Design the sheet body of the right-hand door leaf on the front of a substation's high-voltage room. It keeps out rain and strangers.

Datum: the line where the two leaves meet, and mid-height of the opening. The opening runs 1000 mm to the right and 891 mm up and down. A raised gutter surrounds it, 20 mm wide and 20 mm high; the gutter also crosses the meeting line at top and bottom. Its seal wants the leaf's inner face 24 mm off the wall.

Three weld-on hinges have their axis 1042 mm out and 12 mm off the wall; their 40 mm sockets start at heights -700, 0 and 700 and reach 12 mm to the leaf. The lock's 22 mm nose sits at 123 across, 160 up. A cover strip takes 4 mm rivets 30 mm from the meeting line. A 345 x 112 label, also riveted, is centred at 515 across, 349 up. We build 120 a year.

A flat sheet this large would flap and could not press evenly on a seal, so the leaf is a pan: 2 mm DC01, 1028 x 1850, with flanges 23 deep all round. They pass outside the gutter and end 3 mm short of the wall.

The flange at the meeting edge is the exception. At full height it would strike the gutter at head and sill, so it stops 38.5 mm short of the leaf's top and foot.

Laser cutting puts in every hole before folding:
- 22.4 mm for the lock nose
- eight of 4.2 mm for the strip and four for the label
- three of 6 mm in the hinge flange, which place the hinges and are then welded shut

The corners are relieved so that the bends do not tear. The leaf weighs about 32 kg, which three hinges share. Powder coating follows once the hinges are on.

The part in CadQuery (millimetres):

```python
"""Right end leaf."""

import cadquery as cq

SKIN = 2
BASE_H = 100
FLOOR_T = 4
FLOOR_Z = BASE_H + FLOOR_T
END_LEAF_W = 1030
LEAF_H = 1850
LEAF_Z = 995
LEAF_PROUD = 26
LEAF_D = 23
LEAF_GAP = 2
OPENING_H = 2 * (LEAF_Z - FLOOR_Z)
HINGE_REACH = 12
HINGE_HALF = 40
PLUG_WELD_D = 6  # holes that place the hinges on a leaf and are welded shut
END_HINGE_Z = (-700, 0, 700)
STRIP_RIVET_X = 30
STRIP_RIVET_Z = (-908, *range(-710, 711, 284), 908)
LOCK_X, LOCK_Z, LOCK_NOSE = 123, 160, 22
LABEL_W, LABEL_H, LABEL_Z = 345, 112, 349
LABEL_RIVETS = [(i * (LABEL_W / 2 - 10), k * (LABEL_H / 2 - 10)) for i in (-1, 1) for k in (-1, 1)]
RIVET_HOLE_D = 4.2

x0, x1 = LEAF_GAP, END_LEAF_W
top = LEAF_H / 2
short = (LEAF_H - OPENING_H) / 2
zone, gap = 2 * SKIN + 0.5, SKIN + 0.2  # corner reliefs
bend = 2 * SKIN  # outside radius; the inside radius is SKIN


def block(x0, x1, y0, y1, z0, z1):
    return cq.Workplane("XY", origin=(x0, y0, z0)).box(x1 - x0, y1 - y0, z1 - z0, centered=False)


def side_flange(x, way, half_h):
    """A bent side flange at x, its face running inward along way."""
    return (
        cq.Workplane("XY", origin=(0, 0, -half_h))
        .moveTo(x, LEAF_D)
        .lineTo(x, bend)
        .tangentArcPoint((way * bend, -bend))
        .lineTo(x + way * zone, 0)
        .lineTo(x + way * zone, SKIN)
        .lineTo(x + way * bend, SKIN)
        .tangentArcPoint((-way * SKIN, SKIN))
        .lineTo(x + way * SKIN, LEAF_D)
        .close()
        .extrude(2 * half_h)
    )


# The face with its top and bottom flanges
result = (
    cq.Workplane("YZ", origin=(x0 + zone, 0, 0))
    .moveTo(LEAF_D, top)
    .lineTo(bend, top)
    .tangentArcPoint((-bend, -bend))
    .lineTo(0, -top + bend)
    .tangentArcPoint((bend, -bend))
    .lineTo(LEAF_D, -top)
    .lineTo(LEAF_D, -top + SKIN)
    .lineTo(bend, -top + SKIN)
    .tangentArcPoint((-SKIN, SKIN))
    .lineTo(SKIN, top - bend)
    .tangentArcPoint((SKIN, SKIN))
    .lineTo(LEAF_D, top - SKIN)
    .close()
    .extrude(x1 - x0 - 2 * zone)
)

# Side flanges, the left one cut back at both ends
result = (
    result
    .union(side_flange(x0, 1, top - zone - short))
    .union(side_flange(x1, -1, top - zone))
)

# Flanges carried into the relieved corners
result = (
    result
    .union(block(x0, x1, zone, LEAF_D, -top, -top + SKIN))
    .union(block(x0, x1, zone, LEAF_D, top - SKIN, top))
    .union(block(x1 - SKIN, x1, zone, LEAF_D, -top + gap, top - gap))
)

# Hinge holes in the right flange
result = result.cut(
    cq.Workplane("YZ", origin=(x1 - SKIN, 0, 0))
    .pushPoints([(LEAF_PROUD - HINGE_REACH, z + HINGE_HALF / 2) for z in END_HINGE_Z])
    .circle(PLUG_WELD_D / 2)
    .extrude(SKIN)
)

# Lock hole
result = result.cut(
    cq.Workplane("XZ").center(LOCK_X, LOCK_Z).circle((LOCK_NOSE + 0.4) / 2).extrude(-SKIN)
)

# Rivet holes for the strip and the label
rivets = [(STRIP_RIVET_X, z) for z in STRIP_RIVET_Z]
rivets += [(END_LEAF_W / 2 + x, LABEL_Z + z) for x, z in LABEL_RIVETS]
result = result.cut(
    cq.Workplane("XZ").pushPoints(rivets).circle(RIVET_HOLE_D / 2).extrude(-SKIN)
)
```
